This part swings a small gearmotor so that its rubber wheel stays pressed to the rim of a turning disc.

- Datum: the motor's axis, at the arm's underside; x points away from the disc.
- Motor: stands on top, 37 mm across, with a 12 mm boss and four M3 threads on a 28 mm circle at 45°. The shaft points down to the wheel.
- Pivot: a shoulder screw at y = −55, shoulder 10 mm across and 5 mm long, with a 0.5 mm shim below.
- Spring: 10 mm across, 26 mm long when fitted, between this part and a fixed lug at x = 56. Its line is at y = 42, 23 mm up. An M6 guide bolt runs from the lug through the spring to x = 22.
- Motion: about 3°. Spring force: about 20 N.
- Room: x = −29 toward the disc; walls 84 mm from the datum.
- Dry room; 300 a year.

The arm needs a flat seat for the motor and an upright face for the spring, and one bent plate gives both. It is 4 mm S235, laser-cut, tumbled and zinc plated. Strength hardly matters at 20 N. The thickness suits the pivot: 4 mm plate and the 0.5 mm shim leave 0.5 mm of play under the 5 mm shoulder. The pivot hole is 10.3 mm.

The spring sits 97 mm from the pivot and the wheel 55 mm, so at rest the wheel is pressed with about 35 N. The spring's tab stands at x = 30, which leaves the 26 mm the spring needs. Its hole is 7.5 mm wide and 1 mm longer, so the M6 guide bolt stays free while the arm swings.

The plate is 40 mm wide, ending 9 mm short of the disc's limit. A 12.5 mm hole centres the motor's boss, and four 3.4 mm holes take its screws.

The model, in FreeCAD:

```python
"""Motor arm. The motor's axis is at the origin."""

import math

import FreeCAD as App
import Part
from FreeCAD import Vector

PLATE = 4
SLOT_W = 10.3
ARM_Z, ARM_HALF, ARM_TAB, PIVOT_Y = 117, 20, 30, -55
SPRING_Y = 42
SPRING_Z = 140
LUG_W = 26
EAR_Y = SPRING_Y + LUG_W / 2
MOTOR_PCD = 28

t = PLATE
lug_top = SPRING_Z + 12 - ARM_Z

plate = Part.makeBox(
    2 * ARM_HALF, EAR_Y - PIVOT_Y + 15, t, Vector(-ARM_HALF, PIVOT_Y - 15, 0)
)
corners = [e for e in plate.Edges if e.BoundBox.ZLength > t / 2]
plate = plate.makeFillet(6, corners)

holes = [
    Part.makeCylinder(12.5 / 2, t),
    Part.makeCylinder(SLOT_W / 2, t, Vector(0, PIVOT_Y, 0)),
]
for angle in (45, 135, 225, 315):
    a = math.radians(angle)
    pos = Vector(MOTOR_PCD / 2 * math.cos(a), MOTOR_PCD / 2 * math.sin(a), 0)
    holes.append(Part.makeCylinder(3.4 / 2, t, pos))
for hole in holes:
    plate = plate.cut(hole)

# bent lug, with inner radius t and outer radius 2 * t
y = SPRING_Y - LUG_W / 2
bend_x, bend_z = ARM_TAB - 2 * t, 2 * t
c = math.sqrt(0.5)
p1 = Vector(0, y, 0)
p2 = Vector(bend_x, y, 0)
p3 = Vector(ARM_TAB, y, bend_z)
p4 = Vector(ARM_TAB, y, lug_top)
p5 = Vector(ARM_TAB - t, y, lug_top)
p6 = Vector(ARM_TAB - t, y, bend_z)
p7 = Vector(bend_x, y, t)
p8 = Vector(0, y, t)
outer_mid = Vector(bend_x + 2 * t * c, y, bend_z - 2 * t * c)
inner_mid = Vector(bend_x + t * c, y, bend_z - t * c)
profile = Part.Wire([
    Part.LineSegment(p1, p2).toShape(),
    Part.Arc(p2, outer_mid, p3).toShape(),
    Part.LineSegment(p3, p4).toShape(),
    Part.LineSegment(p4, p5).toShape(),
    Part.LineSegment(p5, p6).toShape(),
    Part.Arc(p6, inner_mid, p7).toShape(),
    Part.LineSegment(p7, p8).toShape(),
    Part.LineSegment(p8, p1).toShape(),
])
lug = Part.Face(profile).extrude(Vector(0, LUG_W, 0))

slot_y, slot_z = SPRING_Y + 0.5, SPRING_Z - ARM_Z
r = 7.5 / 2
s1 = Vector(ARM_TAB, slot_y - 0.5, slot_z - r)
s2 = Vector(ARM_TAB, slot_y + 0.5, slot_z - r)
s3 = Vector(ARM_TAB, slot_y + 0.5, slot_z + r)
s4 = Vector(ARM_TAB, slot_y - 0.5, slot_z + r)
slot_wire = Part.Wire([
    Part.LineSegment(s1, s2).toShape(),
    Part.Arc(s2, Vector(ARM_TAB, slot_y + 0.5 + r, slot_z), s3).toShape(),
    Part.LineSegment(s3, s4).toShape(),
    Part.Arc(s4, Vector(ARM_TAB, slot_y - 0.5 - r, slot_z), s1).toShape(),
])
spring_slot = Part.Face(slot_wire).extrude(Vector(-t, 0, 0))

result = plate.fuse(lug.cut(spring_slot)).removeSplitter()
Part.show(result)
```
